A rover's wheel has five legs instead of a rim. This part joins the legs to the wheel's hub. The datum is the hub's mounting face on the axle, with heights running outward.

1. The hub has a 25.96 mm pilot, 2 mm high, and five M3 threads on a 34 mm circle, midway between the legs.
2. On top of the pilot turns a 25 mm washer, which must stay free.
3. Five legs of 12 mm square tube lie at 72°, leaning outward by 5.5°. They start 19 mm from the axle and have holes for M4 screws at 27 and 38 mm.
4. A leg's foot touches the ground 206 mm from the axle. One leg alone may have to pass 15 N m. A skid adds 62 N sideways at the foot.
5. Sand and sun.
6. Eight are needed a year.

One leg may carry the whole torque, so it should not hang on two screws in clearance holes. Each leg lies in a milled seat, 12.1 mm wide and 1.2 mm deep, whose flanks take the turning load. At 15 N m the foot pushes with 73 N, or 12,700 N mm about the seat's middle. Over 25 mm of flank that presses with 6 × 12,700 / (1.2 × 25²) ≈ 100 MPa. The screws then only hold the leg down.

I turn the disc from aluminium 7075-T6, 4 mm thick, which leaves 2.8 mm under a seat. It is flat out to a radius of 19 mm and then rises at 5.5 degrees, so the legs get their lean from the disc and stay plain straight tube. At 88 mm across, it reaches 6 mm past the outer screws.

The 26 mm bore fits the pilot and clears the washer. The hub's screws are countersunk. Five 12 mm holes between the legs lighten the disc.

The model, in FreeCAD:

```python
"""Hub disc. Z is the axle, running outward; the hub's mounting face, the brief's datum, lies at z = 199."""

import math
import FreeCAD as App
import Part
from FreeCAD import Vector

CLEAR = {2: 2.2, 3: 3.4, 4: 4.5}
SINK = {3: 6.8, 4: 9.2}
LEAD_IN = 0.5
BOSS_PILOT = 26
BOSS_CIRCLE = 34
SPOKES, SPLAY = 5, 5.5
DISC_AT, DISC_D, DISC_T = 199, 88, 4
DISC_HOLE, DISC_HOLE_R = 12, 28
TUBE = 12
SPOKE_ROOT = 19
SEAT_WIDTH, SEAT_DEPTH, SEAT_CORNER = 12.1, 1.2, 2  # a spoke lies in a seat, whose flanks take the torque: about 100 MPa at 15 N m
ROOT_HOLES = (27, 38)
BOLT_HOLE = 4.3
X, Y, Z = Vector(1, 0, 0), Vector(0, 1, 0), Vector(0, 0, 1)


def circle_of(diameter, count, start=0):
    return [(diameter / 2 * math.cos(a), diameter / 2 * math.sin(a)) for a in (math.radians(start + 360 * k / count) for k in range(count))]


def half_section(points):
    """The half section of a turned piece from (diameter, z) corners, to be revolved about Z."""
    corners = [Vector(d / 2, 0, z) for d, z in points]
    return Part.Face(Part.makePolygon(corners + corners[:1]))


C = LEAD_IN
BOSS_SCREWS = circle_of(BOSS_CIRCLE, SPOKES, 180 / SPOKES)
DISH = (DISC_D / 2 - SPOKE_ROOT) * math.tan(math.radians(SPLAY))
DISC_PROFILE = [(BOSS_PILOT + 2 * C, DISC_AT), (2 * SPOKE_ROOT, DISC_AT), (DISC_D, DISC_AT + DISH), (DISC_D, DISC_AT + DISH + DISC_T), (2 * SPOKE_ROOT, DISC_AT + DISC_T),
                (BOSS_PILOT, DISC_AT + DISC_T), (BOSS_PILOT, DISC_AT + C)]
SEAT_AT, SEAT_START = DISC_AT + DISC_T - SEAT_DEPTH, SPOKE_ROOT - 2 * SEAT_CORNER
SPOKE_SEATS = [App.Placement(Vector(), App.Rotation(Z, 360 * k / SPOKES))
               * App.Placement(Vector(SPOKE_ROOT, 0, SEAT_AT), App.Rotation(Y, -SPLAY))
               * App.Placement(Vector(-SPOKE_ROOT, 0, TUBE / 2), App.Rotation()) for k in range(SPOKES)]


def spoke_seat():
    """The room for one spoke: level at its closed end, then rising with the dish."""
    end = SEAT_START + DISC_D / 2
    rise = (end - SPOKE_ROOT) * math.tan(math.radians(SPLAY))
    side = [(SEAT_START, SEAT_AT), (SPOKE_ROOT, SEAT_AT), (end, SEAT_AT + rise), (end, SEAT_AT + TUBE), (SEAT_START, SEAT_AT + TUBE)]
    corners = [Vector(x, -SEAT_WIDTH / 2, z) for x, z in side]
    room = Part.Face(Part.makePolygon(corners + corners[:1])).extrude(Y * SEAT_WIDTH)
    # the two upright edges at the closed end
    upright = [e for e in room.Edges
               if e.CenterOfMass.x < SEAT_START + 0.01 and abs(e.CenterOfMass.y) > SEAT_WIDTH / 2 - 0.01]
    return room.makeFillet(SEAT_CORNER, upright)


disc = half_section(DISC_PROFILE).revolve(Vector(), Z, 360)

seat_room = spoke_seat()
disc = disc.cut([seat_room.rotated(Vector(), Z, 360 * k / SPOKES) for k in range(SPOKES)])

holes = [Part.makeCylinder(DISC_HOLE / 2, 2 * TUBE, Vector(x, y, DISC_AT - TUBE / 2))
         for x, y in circle_of(2 * DISC_HOLE_R, SPOKES, 180 / SPOKES)]

# countersunk at 90 degrees, and open above the sink where the dish rises
top = DISC_AT + DISC_T
screw_hole = half_section([(0, DISC_AT - 1), (CLEAR[3], DISC_AT - 1), (CLEAR[3], top - (SINK[3] - CLEAR[3]) / 2),
                           (SINK[3], top), (SINK[3], top + TUBE), (0, top + TUBE)]).revolve(Vector(), Z, 360)
holes += [screw_hole.translated(Vector(x, y, 0)) for x, y in BOSS_SCREWS]

# the bolt holes stand square to the spokes
for seat in SPOKE_SEATS:
    for r in ROOT_HOLES:
        bolt_hole = Part.makeCylinder(BOLT_HOLE / 2, 2 * TUBE, Vector(r, 0, -TUBE))
        holes.append(bolt_hole.transformed(seat.toMatrix()))

disc = disc.cut(holes)

result = disc
Part.show(result)
```
